At the end of its outward stroke, the piston of a 6 mm air cylinder has to land softly. This part catches it.

- Blow: 0.005 J, with 22.6 N of air still pushing. The peak should stay near 85 N.
- Housing, measured from its front face: a groove of 6.4 mm diameter that ends at 8.9 mm. The part goes in from the rear through the 6 mm bore and must stay put by itself.
- It rests on a flat flange, 5.9 mm across, at 7.8 mm.
- The piston lands with a flat steel washer, 5.6 mm across, and should stop at 8.8 mm.
- The 2.99 mm rod runs through the middle. The return air comes along the rod and must reach the whole piston face at once, from 2 bar up.
- Greased surroundings, 5 million strokes, 10,000 pieces a year.

The part must fold through a 6 mm bore, spring out to 6.4 mm and then take blows, so it is an elastic ring. I mould it in TPU, in a shape without undercuts.

It is 1 mm thick, which puts the piston's stop at 8.8 mm and leaves 0.1 mm of play in the groove. The 4 mm hole leaves 0.5 mm round the rod for the air.

A flat face would seal against the washer and leave the return air only the middle to push on. Four notches, 0.8 mm wide and 0.2 mm deep, run right across the face and let it out to the rim. About 9.5 mm² of contact remains, so 85 N presses at 9 MPa. I expect it to give about 0.3 mm; the TPU's hardness is to be settled by test.

The model, in build123d:

```python
"""Front buffer, built round the bore's axis. z = 0 is the face on the flange, 7.8 mm behind the housing's front face; Z points to the rear, so the notched top meets the piston."""

from build123d import *

EDGE = 0.1  # chamfer on both rims of the face toward the flange
BUFFER_GROOVE_D = 6.4
FRONT_BUFFER_D, FRONT_BUFFER_BORE, FRONT_BUFFER_THICK = BUFFER_GROOVE_D, 4, 1  # the air passes between it and the rod
BUFFER_LIP = 0.6
NOTCHES, NOTCH_WIDTH, NOTCH_DEPTH = 4, 0.8, 0.2
ON_FACE = (Align.CENTER, Align.CENTER, Align.MIN)


def round_section(d, start, end, mode=Mode.ADD):
    """A diameter between two places on the axis."""
    with Locations((0, 0, start)):
        Cylinder(d / 2, end - start, align=ON_FACE, mode=mode)


def rims(piece, *places):
    """The circular edges at the given (diameter, z)."""
    circles = piece.edges().filter_by(GeomType.CIRCLE)
    return [e for e in circles if any(abs(2 * e.radius - d) < 1e-4 and (e.arc_center - Vector(0, 0, z)).length < 1e-4 for d, z in places)]


outside_d = FRONT_BUFFER_D
bore = FRONT_BUFFER_BORE
thick = FRONT_BUFFER_THICK
lip_d = None

with BuildPart() as buffer:
    round_section(outside_d, 0, thick)
    round_section(bore, BUFFER_LIP if lip_d else 0, thick, Mode.SUBTRACT)
    if lip_d:
        round_section(lip_d, 0, BUFFER_LIP, Mode.SUBTRACT)
    chamfer(rims(buffer, (outside_d, 0), (lip_d or bore, 0)), EDGE)
    with BuildSketch(Plane.XY.offset(thick)):
        with PolarLocations((outside_d + bore) / 4, NOTCHES, start_angle=180 / NOTCHES):
            Rectangle(outside_d - bore, NOTCH_WIDTH)
    extrude(amount=-NOTCH_DEPTH, mode=Mode.SUBTRACT)

result = buffer.part
```
